Upright for the welded frame of a gantry that stacks cartons. Heights are from the floor; x runs along the row and y from front to rear.

1. It stands on a foot plate whose top is at 12.7 mm and carries a beam, 101.6 mm wide in x, whose underside is at 2,433.8 mm.
2. Worst loads at the top: 4 kN down, 1.3 kN along y, 1 kN along x.
3. It must offer M6 fixings for neighbours that may stand at any column:
   - guard mesh at 384.6, 1,134.6 and 1,875.4 mm, on the middle of both x faces and 34 mm either side of the middle of the rear face;
   - a junction box on the rear face, 25 mm toward +x, at 560 and 840 mm;
   - a light curtain on the front face, 30 mm toward -x, at 384.6 and 1,875.4 mm.
4. Indoor use; 144 a year.

The column is a post with modest loads and many small fixings, so I take rectangular S235 tube, 101.6 x 152.4 x 4.8 mm, sawn to 2,421.1 mm.

The 101.6 mm side matches the beam above. The deeper side lies along y, where the larger push acts. Taken as a free cantilever, 1,300 N x 2,421 mm / 96 cm³ gives 33 MPa that way, and 1,000 N x 2,421 mm / 77 cm³ gives 31 MPa along x. The two directions are evenly used.

A 4.8 mm wall is too thin for a useful M6 thread, so every fixing is a 9 mm hole for a rivet nut. The outermost ones, 34 mm off centre, still lie on the flat of the face, inside its corner radius.

Each column gets every hole, whether its place needs it or not. One drilling jig and one part number then serve all positions.

The model, in build123d:

```python
"""Column, drawn lying down: x runs up it from its lower end, which stands 12.7 mm above the floor; y is the brief's x, and z is the brief's y, toward the rear."""

import math
from collections import namedtuple
from build123d import *

X, Y, Z = Vector(1, 0, 0), Vector(0, 1, 0), Vector(0, 0, 1)
Box3 = namedtuple("Box3", "w h wall")  # a hollow section, or a solid bar if wall is 0
THICK = 12.7
NUT_HOLE = 9
COLUMN = Box3(101.6, 152.4, 4.8)
BEAM = Box3(101.6, 76.2, 4.8)


def grid(xs, ys):
    return [(x, y) for x in xs for y in ys]


def both(v, about=0):
    return about - v, about + v


MESH_EDGE = 4.6
CLIP_Z, REAR_CLIP_X = (380 + MESH_EDGE, 1130 + MESH_EDGE, 1880 - MESH_EDGE), 34  # each clip sits in the corner of a cell
CURTAIN_X = -30
FRAME_H = 2510
COLUMN_L = FRAME_H - BEAM.h - THICK
BOX_X = 25
BOX_Z = 700
BOX_HOLES = grid([35], both(140))
UNDER = (Align.CENTER, Align.CENTER, Align.MAX)


def at(point, z=Z, x=None):
    """A place with its z along z."""
    return Location(Plane(tuple(point), x_dir=x if x is not None else Y if Vector(z).X else X, z_dir=z))


def top(section, xs, d, y=0, through=False, face=1):
    """Holes in the +z face of a length of stock (face=-1: in its -z face), through one wall or through both."""
    return [(at((x, y, face * section.h / 2), (0, 0, face)), d, section.h if through or not section.wall else 2 * section.wall) for x in xs]


def flank(section, xs, d, z=0, through=False):
    """Holes in the +y face of a length of stock."""
    return [(at((x, section.w / 2, z), (0, 1, 0)), d, section.w if through or not section.wall else 2 * section.wall) for x in xs]


def stock(section, length, holes=(), mitres=(0, 0)):
    """A sawn length along x from 0, w along y and h along z. A mitre moves its cut along x as y grows."""
    w, h, wall = section
    a, b = (w * math.tan(math.radians(m)) for m in mitres)
    with BuildPart() as bar:
        with BuildSketch(Plane.YZ.offset(-abs(a))):
            if wall:
                RectangleRounded(w, h, 2 * wall)
                RectangleRounded(w - 2 * wall, h - 2 * wall, wall, mode=Mode.SUBTRACT)
            else:
                Rectangle(w, h)
        extrude(amount=length + abs(a) + abs(b))
        if any(mitres):
            with BuildSketch():
                Polygon((-a, -w), (length - b, -w), (length + b, w), (a, w), align=None)
            extrude(amount=h, both=True, mode=Mode.INTERSECT)
        for place, d, depth in holes:
            with Locations(place):
                Cylinder(d / 2, depth, align=UNDER, mode=Mode.SUBTRACT)
    return bar.part


clips = [z - THICK for z in CLIP_Z]
box = [BOX_Z + y - THICK for _, y in BOX_HOLES]
rear = [hole for y in both(REAR_CLIP_X) for hole in top(COLUMN, clips, NUT_HOLE, y)]

result = stock(COLUMN, COLUMN_L, flank(COLUMN, clips, NUT_HOLE, through=True) + rear + top(COLUMN, box, NUT_HOLE, BOX_X) + top(COLUMN, clips[::2], NUT_HOLE, CURTAIN_X, face=-1))
```
